The wheel head of a tool grinder hangs on this part, which a screw in a cap on its top raises along a ground 79.96 mm post. From the part's underside, the post's top, bevelled 1.5 mm, is 243.4 mm up at the lowest setting and 82 mm up at the highest; the arm's tilt axis is 51 mm up, with its joint face 68 mm from the post's axis, a 100 mm flange, a 40 mm socket 5.5 mm deep and an M12 clamp stud, and a key 10 mm wide and 40 mm long, centred 41 mm up and a quarter turn from the arm, enters a vee in the post. Four M6 screws on 98 x 88 mm hold the cap, and two M5 screws 56 mm apart hold the key. A 6 mm pin 35 mm above the tilt axis runs in a groove in the arm and limits its tilt. An M8 lever 61 mm up, opposite the arm, locks the part on the post, and an M8 screw under the part stops it at the lowest setting. Arm, motor and wheel weigh about 17 kg at up to 247 mm from the post, grinding adds 60 N at 310 mm, the post is oiled by hand amid abrasive dust, and 300 are built a year.

The part must slide without rocking under 17 x 9.81 x 0.247 = 41 N·m, so it needs a long bore. At 245 mm high it clears the post's top by 1.6 mm at the lowest setting. At the highest, 82 mm less the wiper's 7 mm and the bevel leaves about 73 mm guided.

Grey iron slides well on oiled steel, and sand casting suits a thick cored block at 300 a year. The 80 mm bore is finished in one pass and honed.

The block is 124 x 112 mm, with walls of 16 mm at the sides and 22 mm at the key. The key takes the grinding torque, 60 x 0.31 = 18.6 N·m.

The arm's boss and spigot give 33 mm of metal to the bore. The M12 hole takes 27.5 mm of that and its drill's 118° point another 3.1 mm, which leaves 2.4 mm.

A seat at the foot holds a rod wiper against dust, and a ring groove 30 mm up spreads oil round the post. But the wiper's round lip leaves the post's vee open, about 10 mm wide and 5 mm deep, and grit would get past it to a key that filled the slot. So the 40 mm slot holds a 32 mm key with a felt plug under it: the key's designer is asked to cut 8 mm off the key's foot and to add the plug, 10 mm wide, 8 mm high and 30 mm long. The key's flange, 28 mm from the vee's floor, presses the plug into the vee. The shorter key still takes the grinding torque, which is about 500 N at the vee, or 4 N/mm² on 32 x 4 mm of its flank.

CAD program (FreeCAD, mm):

```python
"""Column housing. The middle of its underside is the origin; the arm's seat faces -y."""

import FreeCAD as App
import Part
from FreeCAD import Vector
from math import cos, pi, sin, tan

X, Y, Z = Vector(1, 0, 0), Vector(0, 1, 0), Vector(0, 0, 1)
ORIGIN = (0, 0, 0)
FIT = 0.04  # running clearance, off the shaft
EDGE_BREAK = 0.5
PITCH = {3: 0.5, 4: 0.7, 5: 0.8, 6: 1, 8: 1.25, 10: 1.5, 12: 1.75, 16: 2}
OILER = (8, 10)
DOWEL_HOLE = (5.985, 12)
TICK_W = 0.3
POST_D = 80
HOUSING_SIZE, HOUSING_Z, HOUSING_EDGE = (124, 112), (214, 459), 1
POST_WIPER, OIL_RING, OIL_RING_Z = (90, 7), (83, 4), 244  # diameter and width
CAP_SCREWS = (98, 88)
POST_KEY_Z = 255
POST_KEY = (10, 40, 5)  # the slot's length holds a key of 32 and, under it, a felt plug that fills the post's vee
POST_KEY_SCREWS = (-28, 28)
LIFT_LOCK_Z = 275
LIFT_STOP_AT = (-44, -29)
RING_D, SPIGOT_D, SPIGOT_H, STUD_TAP = 100, 40, 5, 24
TILT_Z = 265
TILT_FACE = 68
TILT_PIN_R = 35


def corners(width, height):
    return [(x, y) for x in (-width / 2, width / 2) for y in (-height / 2, height / 2)]


def drill(d, places, way, depth):
    return [Part.makeCylinder(d / 2, depth, Vector(*at), way) for at in places]


def tap(d, places, way, depth):
    """Blind threads, with two pitches of core hole under them."""
    return drill(d, places, way, depth) + drill(round(d - PITCH[d], 1), places, way, depth + 2 * PITCH[d])


def slot(overall, width, at, depth):
    """A slot that stands along z, cut towards -x."""
    x, y, z = at
    r, h = width / 2, (overall - width) / 2
    a, b = Vector(x, y - r, z - h), Vector(x, y - r, z + h)
    c, d = Vector(x, y + r, z + h), Vector(x, y + r, z - h)
    wire = Part.Wire([
        Part.makeLine(a, b),
        Part.Arc(b, Vector(x, y, z + h + r), c).toShape(),
        Part.makeLine(c, d),
        Part.Arc(d, Vector(x, y, z - h - r), a).toShape(),
    ])
    return Part.Face(wire).extrude(-X * depth)


GRAVED = [(-TICK_W * cos(pi / 6), 0), (TICK_W * cos(pi / 6), -TICK_W), (TICK_W * cos(pi / 6), TICK_W)]  # a graver's vee


def index_line(start, long):
    x, y, z = start
    points = [Vector(x - u, y, z + v) for u, v in GRAVED]
    return Part.Face(Part.makePolygon(points + points[:1])).extrude(Y * long)


def tilt_boss(height):
    """The arm's seat on the housing's side, drawn as (radius, distance from the post's axis)."""
    side, r, spigot = HOUSING_SIZE[1] / 2, RING_D / 2, (SPIGOT_D - FIT) / 2
    root, foot = 8, side + 5  # the fillet's radius, and the corner that it rounds
    bend = root * tan(pi / 8)
    fillet = [
        (r + bend * cos(pi / 4), foot - bend * sin(pi / 4)),
        (r + root - root * cos(pi / 8), foot + bend - root * sin(pi / 8)),
        (r, foot + bend),
    ]
    points = [
        fillet[2],
        (r, TILT_FACE - EDGE_BREAK),
        (r - EDGE_BREAK, TILT_FACE),
        (spigot, TILT_FACE),
        (spigot, TILT_FACE + SPIGOT_H),
        (0, TILT_FACE + SPIGOT_H),
        (0, side - 1),
        (r + 6, side - 1),
        fillet[0],
    ]
    outline = Part.makePolygon([Vector(u, -v, height) for u, v in points])
    arc = Part.Arc(*[Vector(u, -v, height) for u, v in fillet]).toShape()
    face = Part.Face(Part.Wire(outline.Edges + [arc]))
    return face.revolve(Vector(0, 0, height), -Y, 360)


high, side, back = HOUSING_Z[1] - HOUSING_Z[0], HOUSING_SIZE[1] / 2, HOUSING_SIZE[0] / 2
tilt, key, oil = (z - HOUSING_Z[0] for z in (TILT_Z, POST_KEY_Z, OIL_RING_Z))

housing = Part.makeBox(2 * back, 2 * side, high, Vector(-back, -side, 0))
housing = housing.makeChamfer(HOUSING_EDGE, [e for e in housing.Edges if e.BoundBox.ZLength > 1])
housing = housing.makeChamfer(EDGE_BREAK, [e for e in housing.Edges if e.BoundBox.ZLength < 0.01])
housing = housing.fuse(tilt_boss(tilt)).removeSplitter()
# the boss ends level with the underside
housing = housing.cut(Part.makeBox(200, 200, 20, Vector(-100, -100, -20))).removeSplitter()

cuts = drill(POST_D, [ORIGIN], Z, high)
cuts += tap(12, [(0, -TILT_FACE - SPIGOT_H, tilt)], Y, STUD_TAP)
cuts += drill(DOWEL_HOLE[0], [(0, -TILT_FACE, tilt + TILT_PIN_R)], Y, DOWEL_HOLE[1])
cuts += tap(6, [(*at, high) for at in corners(*CAP_SCREWS)], -Z, 16)
cuts.append(slot(POST_KEY[1], POST_KEY[0], (back, 0, key), back - POST_D / 2 + 1))
cuts += tap(5, [(back, 0, key + z) for z in POST_KEY_SCREWS], -X, 12)
cuts += drill(8, [(0, 0, LIFT_LOCK_Z - HOUSING_Z[0])], Y, side)
cuts += tap(8, [(*LIFT_STOP_AT, 0)], Z, 17)
cuts.append(index_line((-RING_D / 2, -TILT_FACE, tilt), 4))
# the wiper's seat, and an oiler that feeds a ring groove round the post
cuts += drill(POST_WIPER[0], [ORIGIN], Z, POST_WIPER[1])
cuts += drill(OIL_RING[0], [(0, 0, oil - OIL_RING[1] / 2)], Z, OIL_RING[1])
cuts += drill(OILER[0], [(0, side, oil)], -Y, side)
for tool in cuts:
    housing = housing.cut(tool)

result = housing.removeSplitter()
Part.show(result)
```
